Under a robot's wheel arch, a 3 mm steel shelf sticks out 40 mm from a 2 mm steel side plate and takes the blows of the suspension. This part stiffens the corner above the shelf; there are two on each side of the robot, 98 mm apart, so 200 are needed a year. From the corner where shelf and plate meet, the plate rises 98 mm to the underside of an outward ledge. A rubber buffer under the shelf pushes up with 3 kN, 20 mm out from the plate and 16 mm along from the nearer of the two stiffeners. At the same moment a spring between them, equally far out, adds 1.5 kN, 58 mm from that stiffener. Spray and grit reach everything here.

The nearer gusset takes 3 kN × 82/98 + 1.5 kN × 40/98 = 3.1 kN, which at 20 mm from the plate is 62 N m. The gusset itself bears that easily; the thin side plate is what needs care. I therefore run the gusset 92 mm up the plate. Taken over two thirds of that height, the moment pushes and pulls on the sheet with about 1 kN. A gusset 40 mm high would more than double that.

It is a flat laser cut of 3 mm S235, welded to shelf and plate. The foot spans the shelf's full 40 mm and keeps a 5 mm upright edge, so that the weld doesn't end on a feather edge. The top narrows to 10 mm and stops 6 mm under the ledge, clear of its bend. Tumbling takes off the burrs before welding. Bare S235 would rust in the spray, so the frame is powder-coated once the gussets are welded in.

The part in FreeCAD (millimetres):

```python
"""Bracket gusset. Carries the blows of spring and buffer up the side plate to its ledge."""

import FreeCAD as App
import Part
from FreeCAD import Vector

ARM_Y = 176
GUSSET_HEIGHT = 92
GUSSET_TIP = 10
STEEL, HEAVY = 2, 3
CHASSIS_HALF = 154

BRACKET_HALF = ARM_Y - CHASSIS_HALF - STEEL

points = [(0, 0), (2 * BRACKET_HALF, 0), (2 * BRACKET_HALF, 5), (GUSSET_TIP, GUSSET_HEIGHT), (0, GUSSET_HEIGHT)]
outline = Part.makePolygon([Vector(-HEAVY / 2, y, z) for y, z in points + points[:1]])
gusset = Part.Face(outline).extrude(Vector(HEAVY, 0, 0))

tip = Vector(0, GUSSET_TIP, GUSSET_HEIGHT)
gusset = gusset.makeFillet(3, [e for e in gusset.Edges if e.CenterOfMass.distanceToPoint(tip) < 1e-4])

result = gusset
Part.show(result)
```
